A robot's base has a dust cover round its cable chains, and its upper part turns with the column. It splits into two equal halves so that it can come off with the robot standing; design one half, 400 a year. Heights are from the top of a flat half-ring, outer radius 277, that closes the bottom and is joined to this part for good.

The column's round skirt has a radius of 275 and spans heights 138 to 210, where an overhanging rim begins. It has M6 threads every 90° at height 150. A fixed shell of outer radius 263, with screw heads out to 268, stands inside, up to height 58, and must never be touched. There is no load beyond knocks and weld spatter.

A plain curved wall with hardly any load is a job for sheet. I cut a strip of DC01 by laser, with its holes, and roll it; a pressing tool would not pay at 400 a year.

The wall is 2 mm, rolled to 277 outside, so it lies against the skirt and ends flush with the half-ring. That leaves 12 mm of air to the fixed shell and over 6 to its screw heads. It is 206 high: it overlaps the shell by 58 to keep spatter out, and stops 4 short of the rim above. The half covers 179.6°, which leaves about 2 mm at each seam, so two painted halves close without forcing. Two 7 mm holes, at 45° and 135° from one seam, take the M6 screws with half a millimetre to spare all round.

The part in CadQuery (millimetres):

```python
"""Drum band."""

import cadquery as cq

BAND_R = 277
DRUM_T = 2
LEDGE_Z = 285
BAND_TOP = 493
DRUM_SCREW_Z = 437
DRUM_ARC = 179.6

BAND_Z, BAND_HOLES, BAND_HOLE_D = LEDGE_Z + DRUM_T, (45, 135), 7

band = (
    cq.Workplane("XZ")
    .moveTo(BAND_R - DRUM_T, 0)
    .rect(DRUM_T, BAND_TOP - BAND_Z, centered=False)
    .revolve(DRUM_ARC, (0, 0), (0, 1))
)

drill = (
    cq.Workplane("YZ", origin=(BAND_R + 1, 0, DRUM_SCREW_Z - BAND_Z))
    .circle(BAND_HOLE_D / 2)
    .extrude(-5)
)
for a in BAND_HOLES:
    band = band.cut(drill.rotate((0, 0, 0), (0, 0, 1), a))

result = band
```
